- Two brake leads leave a servo motor's housing through one opening. This part seals round them to IP55 and holds them.
- Leads: 1.5 mm across, side by side at 2.4 mm pitch.
- Datum: the housing's flat top, height measured outward.
- Opening: 7.0 mm across the motor and 5.0 mm along it at the datum, with corners of about 1.1 mm radius. It meets an inner channel 2.4 mm below the datum.
- From 0 to 6.5 mm above the datum, a lug and a separate clamp surround the part. Once drawn up they leave 7.2 × 4.8 mm at the top and 7.0 × 4.7 mm at the datum.
- Workshop air with oil mist, housing warm.
- 20,000 a year.

A seal here has to press on both leads and on all four walls. A moulded NBR block can do so, and it resists oil.

As moulded it measures 7.8 × 5.8 mm with 1.4 mm corners. The seat squeezes it by 0.6 to 0.8 mm across, and the clamp by 1.0 to 1.1 mm along the motor. Two holes of 1.3 mm grip the 1.5 mm leads, and the squeeze closes them further.

The block is 7.9 mm high. It fills the clamp's 6.5 mm and reaches 1.4 mm into the opening, so it also seals the joint between clamp and housing. It stops 1 mm above the channel. Rubber changes shape but hardly its volume, so it needs its two free ends to bulge. The section is constant, which lets it leave a simple shut mould.

CAD program (CadQuery, mm):

```python
"""Lead grommet. z = 0 is its inner end, 1.4 mm below the housing's flat top; +z points outward and x across the motor."""

import cadquery as cq

GROMMET_W, GROMMET_L, GROMMET_H, BRAKE_WIRE, BRAKE_PITCH = 7, 5, 7.9, 1.5, 2.4
GROMMET_OVER, WIRE_GRIP = 0.8, 0.2  # as moulded, before seat and clamp squeeze it

grommet = (
    cq.Workplane("XY")
    .rect(GROMMET_W + GROMMET_OVER, GROMMET_L + GROMMET_OVER)
    .extrude(GROMMET_H)
    .edges("|Z")
    .fillet(1.4)
    .cut(
        cq.Workplane("XY")
        .pushPoints([(-BRAKE_PITCH / 2, 0), (BRAKE_PITCH / 2, 0)])
        .circle((BRAKE_WIRE - WIRE_GRIP) / 2)
        .extrude(GROMMET_H)
    )
)

result = grommet
```
